We need the plate that closes the loading end of a welded steel machine bed. The bed is 200 mm deep. Its side plates stand 1300 mm apart, and the deck butts against this plate's rear face with its top flush at 200.

Measure from the bed's underside and centreline. A hollow post with an emergency stop button stands against the front face at x = −445. Its two M10 screws are at heights 35 and 175, and its cable enters the bed at height 90. The button is at height 900; allow a 300 N blow on it toward the bed. Two end caps for the cable ducts are held by M6 screws at x = ±550 and ±630, height 182.

Indoor use, painted with the bed. Ten a year.

The blow on the button decides the threads. The post pivots on the bed's top edge, 700 mm below the button, and the lower screw sits 165 mm under that edge. It sees about 300 x 700 / 165 = 1.3 kN at most, which an M10 in steel carries easily.

The plate is S235 wide flat, 200 mm high and sawn to 1300 mm, so it welds to the deck without edge preparation by milling. At 40 mm thick it takes M10 threads 20 mm deep. Their drill stops at 24.5 mm, so the holes stay blind. The four M6 threads for the caps are 14 mm deep.

A 20 mm hole passes the stop button's cable straight from the post into the bed. Holes are made after welding, when the plate has stopped moving.

CAD program (FreeCAD, mm):

```python
"""Bed front."""

import FreeCAD as App
import Part
from FreeCAD import Vector

BACK = Vector(0, 1, 0)
SIDES = (1, -1)  # right, then left
M = {6: (1, 5), 10: (1.5, 8.5)}  # pitch and core, ISO 261
BED_W = 1380
BED_H = 200
BED_Z = 100
BED_WALL = 40
DECK_W = BED_W - 2 * BED_WALL
WAY_Z = 190
DUCT_W = 200
DUCT_X = (BED_W - DUCT_W) / 2
CAP_SCREWS = 80
CAP_SCREW_Z = -18
STOP_POST_X = -445
STOP_POST_SCREW_ZS, STOP_POST_HOLE = (35, 175), 20


def pair(span):
    return [-span / 2, span / 2]


def drilled(d, depth, spots, way):
    return [Part.makeCylinder(d / 2, depth, at, way) for at in spots]


def tapped(size, depth, spots, way):
    core = M[size][1]
    return drilled(size, depth, spots, way) + drilled(core, pilot_depth(size, depth), spots, way)


def pilot_depth(size, depth):
    """How deep the drill goes before a blind hole is tapped."""
    return depth + 3 * M[size][0]


BED_END_HOLES = (
    tapped(6, 14, [Vector(s * DUCT_X + x, -BED_WALL / 2, BED_H + CAP_SCREW_Z) for s in SIDES for x in pair(CAP_SCREWS)], BACK)
    + tapped(10, 20, [Vector(STOP_POST_X, -BED_WALL / 2, z) for z in STOP_POST_SCREW_ZS], BACK)
    + drilled(STOP_POST_HOLE, BED_WALL, [Vector(STOP_POST_X, -BED_WALL / 2, WAY_Z - BED_Z)], BACK)
)

part = Part.makeBox(DECK_W, BED_WALL, BED_H, Vector(-DECK_W / 2, -BED_WALL / 2, 0))

result = part.cut(BED_END_HOLES).removeSplitter()
Part.show(result)
```
